A field carrier has a welded steel frame 1,680 mm long. This member is the upper rail along each long side, and the removable deck is screwed down on it.

Lengths count from the rail's middle, both ways:
- Posts 40 mm square stand under it at 204, 575 and 820 mm.
- End members 40 mm square butt against its inner side at 820 mm.
- A 1.5 mm web is welded to its inner side, up to 25 mm below the top.
- The deck's M8 screws stand on the rail's centre line at 65, 195, 325, 455, 585 and 715 mm. The deck lies flat on the rail. Nothing can be reached from inside or below once the frame is welded.
- Load: half of a 350 kg payload, 1.7 kN, at the worst place between posts.
- Outdoor use in rain and mud.
- 120 a year.

The posts and end members are 40 mm square, so a 40 mm square tube gives flush welds on all sides. I saw it to 1,680 mm from S355 with a 2 mm wall.

The longest span is 408 mm between the middle posts. With 1.7 kN at its centre the moment is 1.7 × 408 / 4 = 173 N m. The section modulus is about 3,470 mm³, which gives 50 MPa, and about 60 where a screw's hole weakens the top wall, against a yield of 355. The thin wall is therefore enough for bending.

It is too thin for an M8 thread, however, and there is no access behind it. So each of the twelve deck screws gets a blind rivet nut in an 11 mm hole. The holes are countersunk to 14 mm, so that the nuts' heads lie flush and the deck rests on the tube. The frame is powder coated after welding.

CAD program (FreeCAD, mm):

```python
"""Top tube."""

import FreeCAD as App
import Part
from FreeCAD import Vector

TUBE, TUBE_WALL, TUBE_R = 40, 3, 4  # frame tubes
LIGHT_WALL = 2
RIVET_NUT = (11, 14, 17)  # M8: hole, countersunk head and length
FRAME_X = 840
DECK_HOLE_X = range(65, 716, 130)


def rounded_bar(length, width, height, corner):
    """Along x, about its middle."""
    bar = Part.makeBox(length, width, height, Vector(-length / 2, -width / 2, -height / 2))
    long_edges = [e for e in bar.Edges if e.BoundBox.XLength > length / 2]
    return bar.makeFillet(corner, long_edges)


def square_tube(length, wall=TUBE_WALL, corner=TUBE_R, size=(TUBE, TUBE)):
    """Along x, about its middle."""
    outer = rounded_bar(length, size[0], size[1], corner)
    inner = rounded_bar(length, size[0] - 2 * wall, size[1] - 2 * wall, corner - wall)
    return outer.cut(inner)


LONG_L = 2 * FRAME_X


def rivet_holes(xs, wall):
    hole_r, head_r = RIVET_NUT[0] / 2, RIVET_NUT[1] / 2
    sink = head_r - hole_r  # 90 degree countersink
    holes = []
    for x in xs:
        for s in (1, -1):
            base = Vector(s * x, 0, TUBE / 2 - sink)
            head = Part.makeCone(hole_r, head_r, sink, base)
            # runs on into the hollow of the tube
            hole = Part.makeCylinder(hole_r, wall, base, Vector(0, 0, -1))
            holes.append(head.fuse(hole))
    return holes


tube = square_tube(LONG_L, LIGHT_WALL)
result = tube.cut(rivet_holes(DECK_HOLE_X, LIGHT_WALL))
Part.show(result)
```
